This top of an outrunner's bell turns in spray and joins propeller, shaft and magnet ring. Heights from the underside of the motor's grille: the propeller seats at 49 with M6 screws at (±15, ±13), entering 8.5 mm, ribs 14 narrowing to 9 mm wide from 25 mm radius to 15 mm bolt heads at x ±58, all hanging 7 mm; a 20 mm shaft has a four-lobed flange, 38 mm across, at 44.7 to 48.7, notched to 5.3 mm radius round those screws, with M4 screws on a 29 mm circle; a bearing inner ring, 25 mm across, ends at 37 and its fixed 43 mm tube at 36.5; coils reach 36 on a fixed core, 136 mm across, that ends at 33; a steel ring of 141 mm bore and 145 mm outside ends at 38, with 46 magnets 7.6 mm wide up to 33. It carries 22 N m and 800 N upward and must let air out; 40,000 a year.

Thrust enters at the screws and leaves through the shaft's flange, so the hub is the strong part: 7.1 mm of metal lies under the flange pocket. Forged 6061-T6 suits threads with thin walls; the M6 holes come within 1.15 mm of the groove round the seat. They are blind, with 0.9 mm left below, so no screw reaches the bearing. Their floors must be cut flat: the 118° point of a 5 mm drill would go 1.5 mm deeper and break through.

Torque needs only spokes. Four are 13 mm wide and 9 mm high. The two along x are wider and hold channels and pockets, down to 8 mm below the seat, for the ribs and bolt heads. Six windows between them let air out, and between spokes the rim drops to 4.5 mm thick.

A spigot centres the steel ring: a pressed land at the shoulder, and below it a land that stands 0.05 mm clear of the bore for adhesive. Its end is a comb with 7.7 mm gaps that space the magnets.

A skirt under the hub overlaps the bearing tube by 1.5 mm against spray. Four M3 holes sit in the plain spokes.

The part in build123d (millimetres):

```python
"""Rotor cover."""

import math
from build123d import *

SHEET = 0.35
LAYERS = 60
STACK = LAYERS * SHEET
STACK_Z = 12
STACK_TOP = STACK_Z + STACK
CORE_R = 68
POLES = 46
MAGNET_W = 7.6
FINGER_L, MAGNET_PLAY = 3, 0.1  # the spigot ends in a comb, with a gap for each magnet
SPIGOT_Z = STACK_TOP - FINGER_L
ROTOR_R = 72.5
RING_BORE_R = 70.5
PRESS = 0.035  # on the radius, before 0.008 of zinc; spigot and ring are fine-turned to IT7, 0.04 on the diameter
BOND_LAND, BOND_GAP = 2.2, 0.05  # the spigot's first land leads the ring on and holds the adhesive
COVER_Z = 38  # underside
RIM_Z = 42.5
SPOKE_Z = 47
SEAT_Z = 49
BEVEL_R = 67
SPIGOT_BORE_R = 68.8
SEAT_R = 24
GROOVE_R = 28
HUB_R = 32
SPOKES = 6
SPOKE_W = 13
WINDOW_R, SHORT_WINDOW_R = 65.7, 59.2
WINDOW_FILLET = 2.8
RIM_FILLET = 1
CHANNEL_Z = 41
CHANNEL_FILLET = 1
CHANNEL_ROOT_W, CHANNEL_TIP_W = 19.2, 10.4  # carried on to the axis, and at the pocket
CHANNEL_WALL = 2.8
CHANNEL_BLEND = 3
POCKET_X, POCKET_D, POCKET_HOLE = 58, 16.5, 8.5
WIDE_SPOKE_W = 21.5
SPOKE_HOLE_R, SPOKE_THREAD, SPOKE_CBORE, SPOKE_CBORE_DEPTH = 45, 3, 9, 3
PROP_X, PROP_Y, PROP_THREAD = 30, 26, 6
PROP_TAP_DEPTH, PROP_DRILL_DEPTH = 9, 10.5  # blind, so that no screw reaches the bearing
HUB_Z = 37.6  # underside within the skirt
COLLAR_R = 12.3
SKIRT_R, SKIRT_W, SKIRT_H = 23.4, 3.6, 3  # keeps spray off the upper bearing
FORGE_DRAFT = 7
LEAD_IN = 0.4
EDGE = 0.25
SHAFT_D = 20
BEARING_W = 9
HUB_BORE = SHAFT_D + 0.03
UPPER_BEARING_Z = 28
COLLAR_Z = UPPER_BEARING_Z + BEARING_W
FLANGE_R, FLANGE_T = 19, 4
FLANGE_TOP = SEAT_Z - 0.3  # the propeller bears on the seat alone
FLANGE_Z = FLANGE_TOP - FLANGE_T
FLANGE_PLAY = 0.1
SCALLOP_R, LOBE_FILLET = 5.3, 2.5
FLANGE_SCREW_R = 14.5
SCREW_D = 4
DRAFT = 1.5
HIGH = (Align.CENTER, Align.CENTER, Align.MAX)
OUTWARD = (Align.MIN, Align.CENTER)


def polar(r, angle):
    return r * math.cos(math.radians(angle)), r * math.sin(math.radians(angle))


def lean(height, angle=DRAFT):
    return height * math.tan(math.radians(angle))


def near(shape, point):
    return shape.vertices().sort_by_distance((*point, 0))[0]


def radius_of(vertex):
    return math.hypot(vertex.X, vertex.Y)


def profile(points):
    """A half section on the XZ plane from (radius, height) or (radius, height, fillet)."""
    with BuildSketch(Plane.XZ) as section:
        with BuildLine():
            Polyline([p[:2] for p in points], close=True)
        make_face()
        for p in points:
            if len(p) == 3:
                fillet(near(section, p[:2]), p[2])
    return section.sketch


PROP_HOLES = [(sx * PROP_X / 2, sy * PROP_Y / 2) for sx, sy in ((1, 1), (-1, 1), (-1, -1), (1, -1))]
FLANGE_SCREWS = [polar(FLANGE_SCREW_R, 90 * k) for k in range(4)]
SPOKE_ANGLES = [360 / SPOKES * k for k in range(SPOKES) if k % (SPOKES // 2)]
SPOKE_HOLES = [polar(SPOKE_HOLE_R, a) for a in SPOKE_ANGLES]


def flange_outline(play=0.0):
    """Four lobes between the propeller screws."""
    with BuildSketch() as lobes:
        Circle(FLANGE_R + play)
        with Locations(PROP_HOLES):
            Circle(SCALLOP_R - play, mode=Mode.SUBTRACT)
        tips = [v for v in lobes.vertices() if abs(radius_of(v) - FLANGE_R - play) < 0.01 and min(abs(v.X), abs(v.Y)) > 1]
        fillet(tips, LOBE_FILLET + play)
    return lobes.sketch


def channel_outline(wall=0.0):
    """Both channels for the propeller's hub bar, each with its round pocket."""
    root, tip = CHANNEL_ROOT_W / 2 + wall, CHANNEL_TIP_W / 2 + wall
    with BuildSketch() as channel:
        Polygon((0, -root), (POCKET_X, -tip), (POCKET_X, tip), (0, root), align=None)
        with Locations((POCKET_X, 0)):
            Circle(WIDE_SPOKE_W / 2 if wall else POCKET_D / 2)
            if wall:
                Rectangle(ROTOR_R, WIDE_SPOKE_W, align=OUTWARD)
        fillet([v for v in channel.vertices() if GROOVE_R + 1 < v.X < POCKET_X - 1 and abs(v.Y) > 1], CHANNEL_BLEND)
        mirror(about=Plane.YZ)
    return channel.sketch


def groove_outline():
    with BuildSketch() as groove:
        Circle(GROOVE_R)
        add(channel_outline())
        Rectangle(ROTOR_R, ROTOR_R, align=Align.MIN, mode=Mode.INTERSECT)
        fillet(near(groove, (GROOVE_R, CHANNEL_ROOT_W / 2)), CHANNEL_BLEND)
        mirror(about=Plane.XZ)
        mirror(about=Plane.YZ)
        Circle(SEAT_R, mode=Mode.SUBTRACT)
    return groove.sketch


def between_spokes(outer):
    """The six fields between the spokes, from the hub out to a radius."""
    with BuildSketch() as fields:
        Circle(outer)
        Circle(HUB_R, mode=Mode.SUBTRACT)
        add(channel_outline(CHANNEL_WALL), mode=Mode.SUBTRACT)
        for angle in SPOKE_ANGLES[:2]:
            Rectangle(3 * ROTOR_R, SPOKE_W, rotation=angle, mode=Mode.SUBTRACT)
    return fields.sketch


def window_outlines():
    """Four long windows beside the channels and two short ones across."""
    with BuildSketch() as windows:
        add([f for f in between_spokes(WINDOW_R).faces() if abs(f.center().X) > 1])
        add([f for f in between_spokes(SHORT_WINDOW_R).faces() if abs(f.center().X) < 1])
        corners = [v for v in windows.vertices() if min(abs(radius_of(v) - r) for r in (HUB_R, WINDOW_R)) < 0.01
                   or abs(radius_of(v) - SHORT_WINDOW_R) < 0.01 and abs(v.Y) > WIDE_SPOKE_W]
        fillet(corners, WINDOW_FILLET)
    return windows.sketch


def skirt_section():
    """The end and the outside of the skirt, which stay as forged."""
    return [(SKIRT_R + SKIRT_W, COVER_Z - SKIRT_H, 1.2), (SKIRT_R + SKIRT_W + lean(SKIRT_H, FORGE_DRAFT), COVER_Z, 2)]


def spigot_section():
    """From the spigot's end to its shoulder: lead-in, bonded land, pressed land."""
    bonded, pressed = RING_BORE_R - BOND_GAP, RING_BORE_R + PRESS
    return [(bonded - LEAD_IN, SPIGOT_Z), (bonded, SPIGOT_Z + LEAD_IN), (bonded, STACK_TOP + BOND_LAND), (pressed, STACK_TOP + BOND_LAND + LEAD_IN), (pressed, COVER_Z)]


def magnet_gap():
    """A gap of the comb at +x, with a lead-in on both sides."""
    half = (MAGNET_W + MAGNET_PLAY) / 2
    with BuildPart() as gap:
        with BuildSketch(Plane.YZ.offset(CORE_R)):
            Polygon((0, SPIGOT_Z), (half + LEAD_IN, SPIGOT_Z), (half, SPIGOT_Z + LEAD_IN), (half, STACK_TOP), (0, STACK_TOP), align=None)
            mirror(about=Plane.YZ)
        extrude(amount=ROTOR_R - CORE_R)
    return gap.part


bore = HUB_BORE / 2
with BuildPart() as cover:
    revolve(profile([(bore, SEAT_Z), (bore, COLLAR_Z + EDGE), (bore + EDGE, COLLAR_Z), (COLLAR_R, COLLAR_Z), (COLLAR_R, HUB_Z), (SKIRT_R, HUB_Z),
                     (SKIRT_R, COVER_Z - SKIRT_H), *skirt_section(), (SPIGOT_BORE_R, COVER_Z, 0.8), (SPIGOT_BORE_R, SPIGOT_Z), *spigot_section(),
                     (ROTOR_R - EDGE, COVER_Z), (ROTOR_R, COVER_Z + EDGE), (ROTOR_R, SPOKE_Z - (ROTOR_R - BEVEL_R)), (BEVEL_R, SPOKE_Z),
                     (SEAT_R, SPOKE_Z), (SEAT_R, SEAT_Z - EDGE), (SEAT_R - EDGE, SEAT_Z)]), Axis.Z)
    gap = magnet_gap()
    with PolarLocations(0, POLES):
        add(gap, mode=Mode.SUBTRACT)

    with BuildPart(mode=Mode.PRIVATE) as relief:  # the rim lies lower than the spokes
        with BuildSketch(Plane.XY.offset(RIM_Z)):
            add(between_spokes(ROTOR_R + 5))
            Circle(SHORT_WINDOW_R - WINDOW_FILLET - 1, mode=Mode.SUBTRACT)
        extrude(amount=SEAT_Z - RIM_Z)
        fillet([e for e in relief.edges().group_by(Axis.Z)[0] if e.geom_type == GeomType.LINE or e.radius < HUB_R], RIM_FILLET)
    add(relief.part, mode=Mode.SUBTRACT)
    with BuildSketch(Plane.XY.offset(COVER_Z - 1)):
        add(window_outlines())
    extrude(amount=SEAT_Z - COVER_Z, mode=Mode.SUBTRACT)

    with BuildPart(mode=Mode.PRIVATE) as groove:
        with BuildSketch(Plane.XY.offset(CHANNEL_Z)):
            add(groove_outline())
        extrude(amount=SEAT_Z - CHANNEL_Z)
        fillet(groove.edges().group_by(Axis.Z)[0], CHANNEL_FILLET)
    add(groove.part, mode=Mode.SUBTRACT)

    with BuildSketch(Plane.XY.offset(FLANGE_Z)):
        add(flange_outline(FLANGE_PLAY))
    extrude(amount=SEAT_Z - FLANGE_Z, mode=Mode.SUBTRACT)

    with Locations((0, 0, FLANGE_Z)):
        CounterSinkHole(bore, bore + 2 * LEAD_IN, 1, 90)
        with Locations(FLANGE_SCREWS):
            Hole(SCREW_D / 2, FLANGE_Z - COLLAR_Z)
    with Locations([(x, y, SEAT_Z) for x, y in PROP_HOLES]):  # four M6 for the propeller, whose screws may go 8.5 deep
        CounterSinkHole(PROP_THREAD / 2, PROP_THREAD / 2 + EDGE, PROP_TAP_DEPTH, 90)
        Cylinder((PROP_THREAD - 1) / 2, PROP_DRILL_DEPTH, align=HIGH, mode=Mode.SUBTRACT)
    with Locations([(x, y, SPOKE_Z) for x, y in SPOKE_HOLES]):
        CounterBoreHole(SPOKE_THREAD / 2, SPOKE_CBORE / 2, SPOKE_CBORE_DEPTH, SPOKE_Z - COLLAR_Z)
    with Locations((POCKET_X, 0, CHANNEL_Z), (-POCKET_X, 0, CHANNEL_Z)):
        Hole(POCKET_HOLE / 2, CHANNEL_Z - COLLAR_Z)

result = cover.part
```
